- Turns the fore-and-aft push of a rod in a sailplane's boom into the up-and-down motion of a link in its fin, to move the elevator.
- Datum: pivot axis.
- Pivot: a brass bush, 4.96 mm outside and 6.6 mm long, is glued into the piece and turns on a fixed pin between cheeks 7 mm apart.
- Rod line 18 mm below the pivot; link line 18 mm behind it.
- Both end in spring clevises with a 2 mm pin and a 2.3 mm gap.
- Force: up to 43 N at either eye with the servo stalled. Swing: about 32° with the link rising, 22° with it falling.
- The fin's rear post is 31 mm behind the pivot.
- Sealed in after assembly, so it must last the aircraft's life without attention.
- Five a year.

It can't be replaced once the fin is closed, so stress is kept low. The worst place is where an arm leaves the hub, 13.4 mm from its eye: 43 N × 13.4 mm on a 6 × 2 mm section gives about 48 MPa, well within phenolic laminate's bending strength.

A flat plate does the whole job, so it is laser cut. The clevises fix the thickness: 2 mm leaves 0.3 mm of play in their gap. Two arms at right angles, 18 mm to each eye, match the two lines of force and pass the motion on one to one.

The eyes have 2.1 mm holes for 2 mm pins. The hub is 11 mm across, a 3 mm ring round the bush. Its 5 mm bore is reamed after cutting, since the bush must sit square for the crank to swing freely between the cheeks. Wear at the pivot falls on the brass.

The model, in CadQuery:

```python
"""Crank."""

import math

import cadquery as cq

ARM_T = 2
EYE = 3
PIN_HOLE = 2.1
CRANK_ARM = 18
BUSH_D = 5
CRANK_EYES = [(0, -CRANK_ARM), (-CRANK_ARM, 0)]

crank = cq.Workplane("XY").circle(BUSH_D / 2 + 3).extrude(ARM_T / 2, both=True)
for x, y in CRANK_EYES:
    arm = (
        cq.Workplane("XY")
        .center(x / 2, y / 2)
        .slot2D(CRANK_ARM + 2 * EYE, 2 * EYE, math.degrees(math.atan2(y, x)))
        .extrude(ARM_T / 2, both=True)
    )
    crank = crank.union(arm)

crank = (
    crank.faces(">Z")
    .workplane(origin=(0, 0, 0))
    .pushPoints(CRANK_EYES)
    .hole(PIN_HOLE)
    .faces(">Z")
    .workplane(origin=(0, 0, 0))
    .hole(BUSH_D)
)

result = crank
```
